- Hinge axis of a quadcopter's folding arm, turned 90° by hand at each use.
- Fork: two aluminium cheeks with reamed 3 mm bores, inner faces 11 mm apart, outer faces 20 mm apart.
- Between them the arm turns on two polymer bushes of 3.04 mm bore. The bushes' load centres lie 5 mm apart.
- A housing wall stands 2.2 mm beyond each outer face, and 2.9 mm from the axis on the outer side. The housing is fitted after the pin, and lifts off before the pin is taken out.
- Load: full rotor thrust of 6 N at 118 mm is held by a stop 7.6 mm behind the axis, so the pin carries about 99 N.
- A workshop must be able to take it out with hand tools.
- Outdoor use. Yearly number: 480.

A standard M3 nut is 2.4 mm high and doesn't fit the 2.2 mm of room at each end. I turn a headed pin and hold it with an E-clip.

The shank is 2.97 mm, which slides into the reamed bores and runs in the bushes. The head is 4 mm across and only 0.8 mm high. The shank is 20.1 mm long up to its groove, 0.1 mm more than the fork, so the clip never squeezes the cheeks together. The groove is 1.9 mm in diameter and 0.6 mm wide, for a DIN 6799 clip, with 1 mm of pin behind it. The clip's standard asks for that much, and an end of 0.8 mm would be 0.2 mm short. That end stands out 1.7 mm, inside the 2.2 mm of room given. A 0.3 mm chamfer leads it through the bushes.

Each end carries 50 N. From the middle of a bush to the middle of a cheek is 5.25 mm, so bending reaches about 100 MPa. Stainless 303 bears that, turns well and resists rust. The groove lies outside the fork, where no bending arrives.

The part in FreeCAD (millimetres):

```python
"""Hinge pin. Origin: under the head; the groove takes an E-clip DIN 6799 1.9."""

import FreeCAD as App
import Part
from FreeCAD import Vector

PIN_D, PIN_PLAY = 3, 0.03
PIN_HEAD_D, PIN_HEAD_T, PIN_GRIP, PIN_GROOVE_D, PIN_GROOVE_W, PIN_TIP = 4, 0.8, 20.1, 1.9, 0.6, 1
LEAD_IN = 0.3  # chamfer of turned ends


def spun(points):
    """A body of revolution about z from its (r, z) outline."""
    corners = [Vector(x, 0, z) for x, z in points]
    face = Part.Face(Part.makePolygon(corners + corners[:1]))
    return face.revolve(Vector(0, 0, 0), Vector(0, 0, 1), 360)


r, groove, end = (PIN_D - PIN_PLAY) / 2, -PIN_GRIP - PIN_GROOVE_W, -PIN_GRIP - PIN_GROOVE_W - PIN_TIP
pin = spun([
    (0, PIN_HEAD_T),
    (PIN_HEAD_D / 2, PIN_HEAD_T),
    (PIN_HEAD_D / 2, 0),
    (r, 0),
    (r, -PIN_GRIP),
    (PIN_GROOVE_D / 2, -PIN_GRIP),
    (PIN_GROOVE_D / 2, groove),
    (r, groove),
    (r, end + LEAD_IN),
    (r - LEAD_IN, end),
    (0, end),
])

result = pin
Part.show(result)
```
